A small gearmotor stands upright in the middle of a robot's main plate and turns the tool below through a jointed shaft. The plate offers a flat seat, taken as z = 0, in a round well of 150 mm diameter, with a 90 mm bore going down 30 mm and four M6 threads on a 118 mm circle, 15 mm deep. The reducer's face is to stand at z = 11; it has a 52 mm pilot, 3 mm long, a 70 mm body and four M5 threads on a 62 mm circle, 11 mm deep, facing down. A 32 mm universal joint is already on its shaft when the drive is lowered in. The drive weighs 3.3 kg and reacts 36 N m. One per robot makes 60 a year.

The reducer is smaller than the plate's bore, so an adapter ring has to centre one in the other. The load is light: 36 N m on four M6 at 59 mm radius is 150 N each. What counts is that both centring diameters share an axis, so spigot and pilot bore are turned in one chucking from a slice of 6061 bar.

The flange is 140 mm across and 11 mm thick, with 5 mm round it in the well. A spigot of 89.85 mm enters the plate's bore by 6 mm. The pilot bore, 52.05 mm, runs right through the 17 mm, and the joint hangs down through it.

The reducer is screwed on from below, through the spigot. An M5 × 25 passes 17 mm of mount and grips 8 mm in the reducer. The M6 holes are set at 45° to the M5 ones and lie outside the reducer's body, so the finished drive drops in and is screwed down from above.

CAD program (CadQuery, mm):

```python
"""Wrist mount."""

import math
import cadquery as cq


def sin(a): return math.sin(math.radians(a))


def cos(a): return math.cos(math.radians(a))


def polar(r, a): return r * cos(a), r * sin(a)


def circle_of(d, count, first=0): return [polar(d / 2, first + 360 * k / count) for k in range(count)]


LEAD = 0.5  # lead-in of bores and spigots
SLIP = 0.05
WELL_BORE = 90
WRIST_REDUCER = dict(pilot=52, screws=circle_of(62, 4))
MOUNT_D = 140
MOUNT_T = 11
MOUNT_SPIGOT = 6
MOUNT_SCREWS = circle_of(118, 4, 45)
CLEAR = {3: 3.4, 4: 4.5, 5: 5.5, 6: 6.6, 8: 9, 12: 13.5}


def half_section(*points):
    """Radii and heights of a turned shape."""
    return cq.Workplane("XZ").polyline(points).close()


def seat(d, depth):
    """A bore with its lead-in, down from z = 0."""
    return half_section(
        (0, 0), (d / 2 + LEAD, 0), (d / 2, -LEAD), (d / 2, -depth), (0, -depth)
    ).revolve(360, (0, 0, 0), (0, 1, 0))


MOUNT_PILOT = WELL_BORE - 0.15

spigot = MOUNT_PILOT / 2
mount = (
    half_section(
        (0, -MOUNT_SPIGOT),
        (spigot - LEAD, -MOUNT_SPIGOT),
        (spigot, LEAD - MOUNT_SPIGOT),
        (spigot, 0),
        (MOUNT_D / 2, 0),
        (MOUNT_D / 2, MOUNT_T),
        (0, MOUNT_T),
    )
    .revolve(360, (0, 0, 0), (0, 1, 0))
    .cut(seat(WRIST_REDUCER["pilot"] + SLIP, MOUNT_T + MOUNT_SPIGOT).translate((0, 0, MOUNT_T)))
    .faces(">Z").workplane(origin=(0, 0, MOUNT_T))
    .pushPoints(WRIST_REDUCER["screws"]).hole(CLEAR[5])
    .pushPoints(MOUNT_SCREWS).hole(CLEAR[6])
)

result = mount
```
